- Purpose: anchors the threaded rod that pushes a track wheel outward to tension a rubber track.
- Datum: outer face of the beam's wall, at the rod's height.
- Wall: steel, 3.42 mm thick, with an upright slot 14.3 mm high and 6.65 mm wide centred at that height.
- Rod: M10, parallel to the wall, its axis 17 mm off it. It passes through this part, with a nut, 16 mm across flats, on each side.
- Load: 1.4 kN along the rod.
- Setting: mud and water; the nuts are turned with an open spanner.
- Quantity: eight per machine, 4,000 a year.

The rod pushes square to this part and 17 mm from its root, which makes 24 N m of bending. A plate 30 mm wide and 6.35 mm thick has a section modulus of 202 mm³ and sees 118 MPa, half the yield of S235. At 4.76 mm the stress would be 210 MPa, too close to yield for a part that also gets knocked.

A flat laser-cut plate needs no bend. Its tab, 14 mm high and 3 mm deep, drops into the wall's slot and sets height and position, so the welder only has to hold it square. The tab stays within the wall and does not reach the wheel's side.

The 11 mm hole gives the M10 rod some play for alignment. The plate ends 13 mm beyond the rod's axis, enough to back the nut, and its outer corners are rounded to 4 mm.

The model, in OpenSCAD:

```openscad
// Tension lug.

$fn = 96;

FRAME_T = 3.42;
LEVER_T = 6.35;
CLEAR_10 = 11;  // hole for an M10 screw
TENSION_OUT = 17;
LUG_TAB = 14;

length = TENSION_OUT + 13;
width = 30;
corner_r = 4;
tab_out = FRAME_T - 0.4;
eps = 0.01;

module plate() {
    hull() {
        translate([0, -width / 2])
            square([length - corner_r, width]);
        for (y = [-1, 1])
            translate([length - corner_r, y * (width / 2 - corner_r)])
                circle(r = corner_r);
    }
}

linear_extrude(height = LEVER_T)
    difference() {
        union() {
            plate();
            translate([-tab_out, -LUG_TAB / 2])
                square([tab_out + eps, LUG_TAB]);
        }
        translate([TENSION_OUT, 0])
            circle(d = CLEAR_10);
    }
```
